Before a stacker crane may travel, it must know that its forks are drawn in. Two inductive sensors on the fork's fixed side plate watch the slides from below. This part holds them.

Datum: the side plate's face (y = 0), the fork's middle (x = 0) and the level where the sensors' lock nuts sit (z = 0).
- Sensors: M12 × 1, reaching 28 mm above that level, with a range of 4 mm.
- Their targets pass at z = 31: a tooth at x = 0, y = 57.7, and a slide's end at x = 70, y = 32.7.
- At one of the two places, a bearing housing on the same plate has its top at z = −9.8.
- The gap must not drift, though the fork shakes at every stop.
- Two a crane; 80 a year.

The sensors run with a gap of 31 − 28 = 3 mm and see no farther than 4, so the shelf may give or tilt by less than 1 mm. A plain plate of S235, 6.35 thick, welded along one edge to the side plate, is stiff enough for two sensors that weigh a few dozen grams.

It measures 100 × 70 mm. That leaves 15 mm beyond each sensor's axis along the fork and 12 mm outside the farther one. The thickness also gives six turns of the M12 × 1 thread and keeps the underside 3.5 mm above the bearing housing.

Both holes are tapped. The gap is set by turning the sensor, and the lock nut on top holds it. The plate is cut, drilled and tapped flat, with no folds.

The part in build123d (millimetres):

```python
"""Sensor shelf. Here y = 0 is the fork's middle plane; the side plate's face, the brief's y = 0, lies at y = BASE_FACE = 37.28."""

from build123d import *

T6 = 6.35
T10 = 9.53
T16 = 15.88
STAGE = 750  # stroke of each of the two fork stages, either way
TINE_L = 1350
LANE = 21.4
BASE_T = T16
SKIRT_T = T10
BASE_FACE = LANE + BASE_T
CAM_D = 35
CAM_L = 19
CAM_PLAY = 0.3
PIN_HEAD = (23.5, 2.5)
CAM_SHIM = (21, 1.5)  # DIN 988, behind each roller: picked from 0 to 3 to suit the welded slides, so that every pin's head stands 0.2 to 0.4 off its web
TRACK_WEB = (CAM_D + CAM_PLAY, T6)
WEB_Y = BASE_FACE + CAM_SHIM[1] + CAM_L + PIN_HEAD[1] + CAM_PLAY + TRACK_WEB[1] / 2
SKIRT_Y = 2 * WEB_Y - BASE_FACE
FORK_SENSORS = [(0, SKIRT_Y + SKIRT_T / 2), (STAGE - TINE_L / 2 - 5, 70)]  # one sees the tooth; the track's tail leaves the other 5 before the stop
Z = Vector(0, 0, 1)
CUT = Mode.SUBTRACT


def both(size):
    return (-size, size)


def block(x, y, z, mode=Mode.ADD):
    """A box; each size is (from, to), or a width about the origin."""
    spans = [s if isinstance(s, tuple) else both(s / 2) for s in (x, y, z)]
    with Locations(tuple(sum(s) / 2 for s in spans)):
        Box(*[abs(b - a) for a, b in spans], mode=mode)


def bosses(diameter, points, way, length, mode=Mode.ADD):
    with Locations(*[Plane(origin=p, z_dir=way) for p in points]):
        Cylinder(diameter / 2, length, align=(Align.CENTER, Align.CENTER, Align.MIN), mode=mode)


def holes(diameter, points, way, depth):
    bosses(diameter, points, way, depth, CUT)


(middle, edge), (end, _) = FORK_SENSORS
with BuildPart() as p:
    block((middle - 15, end + 15), (BASE_FACE, edge + 12), (-T6, 0))
    holes(12, FORK_SENSORS, -Z, T6)

result = p.part
```
